- Closes the right end of a grill's folded control panel and ties the panel to the hot body.
- Datum: the panel's inner face at its lower front corner. Sizes are (back, up) in mm.
- Panel, 1 mm stainless sheet: inner face runs from (0, 0) to (0, 40), then at 45° to (61, 101), then leans forward to (49, 143). Its top edge is turned back at 45° to (58, 152), then down to (74, 140.5); its foot is turned back to (7.5, 0).
- Body: the wall runs from (121, 0), leaning forward 15.5°. A 0.8 mm shield lies on it.
- Two M5 screws come from inside the body at (108, 47) and (88.5, 117), 13 mm in from the panel's end. No spanner can reach behind them.
- Side shelf: two pins with 4 mm shanks at (16.5, 19.5) and (81.5, 34).
- A bump on a knob puts up to 145 N on this end.
- Outdoors, in view; 10,000 a year.

This end has to join two sheets that meet it at right angles, so it is a plate with turned-in edges. I use 1 mm stainless 304, matching the panel, pierced, blanked and folded.

- The plate follows the panel's inner face, so it sits inside the section and the panel's edge covers the joint.
- Two tabs, about 12 mm deep, lie against the front and sloping faces for spot welds.
- A flange about 24 mm deep lies along the body's wall, with 0.8 mm left for the shield. Its two 6.4 mm holes take clinched M5 nuts, which need no spanner. They sit mid-flange, 13 mm in.
- All three fold inward, so the outside stays flat for the shelf. Reliefs at the bends keep the corners from tearing.
- Two 4.1 mm holes take the shelf pins, riveted over inside.

The shelf's own load is not given, so the pins need a pull test.

The part in CadQuery (millimetres):

```python
"""Right panel end. y runs back and z up; the brief's datum is at y = -271.5, z = 48, and the plate's outside at x = 257."""

from math import cos, radians, sin, tan
import cadquery as cq


def slope(angle):
    return tan(radians(angle))


def polar(radius, angle):
    return cq.Vector(radius * cos(radians(angle)), radius * sin(radians(angle)))


CREASE_Z = 194
TAPER = 15.5
FRONT_WALL_Y = -191  # the body's wall at height CREASE_Z
SHEET, THIN_SHEET = 1, 0.8
PANEL_HALF, PANEL_Y, PANEL_Z, PANEL_FACE, PANEL_SLOPE, PANEL_TILT = 257, -272, 48, 40, 86, 45
PANEL_BACK, PANEL_LIP = 44, 13
SHELF_PINS = ((-255, 67.5), (-190, 82))
SHELF_TAIL_D = 4
PANEL_SCREW_X, PANEL_SCREW_Z = 244, (95, 165)
UP = cq.Vector(0, 0, 1)


def box_front(z):
    return FRONT_WALL_Y - (z - CREASE_Z) * slope(TAPER)


def facing(y, z, tilt, x=0):
    """A plane whose normal points to the front, and up by tilt."""
    return cq.Plane(origin=(x, y, z), xDir=(1, 0, 0), normal=(0, -cos(radians(tilt)), sin(radians(tilt))))


def on_front(x, z):
    return facing(box_front(z), z, -TAPER, x)


PANEL_LINE = [cq.Vector(PANEL_Y, PANEL_Z)]
for length, heading in ((PANEL_FACE, 90), (PANEL_SLOPE, PANEL_TILT), (PANEL_BACK, 90 + TAPER), (PANEL_LIP, PANEL_TILT), (20, PANEL_TILT - 80)):
    PANEL_LINE.append(PANEL_LINE[-1] + polar(length, heading))


def flange(a, b, out, height, t):
    """A flange on the edge a to b of a plate that lies on z = 0, left of that edge. out, height: the corner and end of its middle line."""
    along = (b - a).normalized()
    outer, inner, top = out + t / 2, out - t / 2, height + t / 2
    return (
        cq.Workplane(cq.Plane(origin=(a + b) * 0.5, xDir=along.cross(UP), normal=along * -1))
        .moveTo(-1, 0)
        .lineTo(outer - 2 * t, 0)
        .tangentArcPoint((outer, 2 * t), relative=False)
        .lineTo(outer, top)
        .lineTo(inner, top)
        .lineTo(inner, 2 * t)
        .tangentArcPoint((inner - t, t), relative=False)
        .lineTo(-1, t)
        .close()
        .extrude((b - a).Length / 2, both=True)
    )


def make_left_panel_end():
    """A plate inside the panel's section, with two tabs for spot welds and a flange along the body's wall."""
    gap = THIN_SHEET / cos(radians(TAPER))
    line = [PANEL_LINE[0] + cq.Vector(SHEET / 2, 0)]
    for a, b, c in zip(PANEL_LINE, PANEL_LINE[1:], PANEL_LINE[2:]):
        u, v = [(q - p).normalized().cross(UP) for p, q in ((a, b), (b, c))]
        line.append(b + (u + v) * (SHEET / 2 / (1 + u.dot(v))))
    line.append(line[-1] + polar(24, PANEL_TILT - 80))
    wall = [cq.Vector(box_front(z) - gap, z) for z in (PANEL_Z, line[-1].y - 3)]

    end = (
        cq.Workplane("XY")
        .polyline([(p.x, p.y) for p in (*wall, *line[::-1])])
        .close()
        .extrude(SHEET)
        .edges("|Z")
        .fillet(2 * SHEET)
    )
    for a, b, margin, height in ((line[1], line[0], 8, 12), (line[2], line[1], 12, 12), (*wall, 10, 24)):
        along = (b - a).normalized()
        inward = UP.cross(along)
        relief = (  # bend reliefs
            cq.Workplane(cq.Plane(origin=(a + b) * 0.5, xDir=along, normal=(0, 0, 1)))
            .rect((b - a).Length - 2 * margin + 3 * SHEET, 6 * SHEET)
            .extrude(SHEET)
        )
        end = end.cut(relief).union(
            flange(a + along * margin + inward * (3 * SHEET), b - along * margin + inward * (3 * SHEET), 2.5 * SHEET, height, SHEET)
        )
    end = end.cut(cq.Workplane("XY").pushPoints(SHELF_PINS).circle(SHELF_TAIL_D / 2 + 0.05).extrude(SHEET))

    # stand the plate up: its x, y and z become y, z and x
    placed = end.rotate((0, 0, 0), (1, 1, 1), 120).translate((-PANEL_HALF, 0, 0))
    for z in PANEL_SCREW_Z:
        placed = placed.cut(cq.Workplane(on_front(-PANEL_SCREW_X, z)).circle(6.4 / 2).extrude(4, both=True))
    return placed


result = make_left_panel_end().mirror("YZ")
```
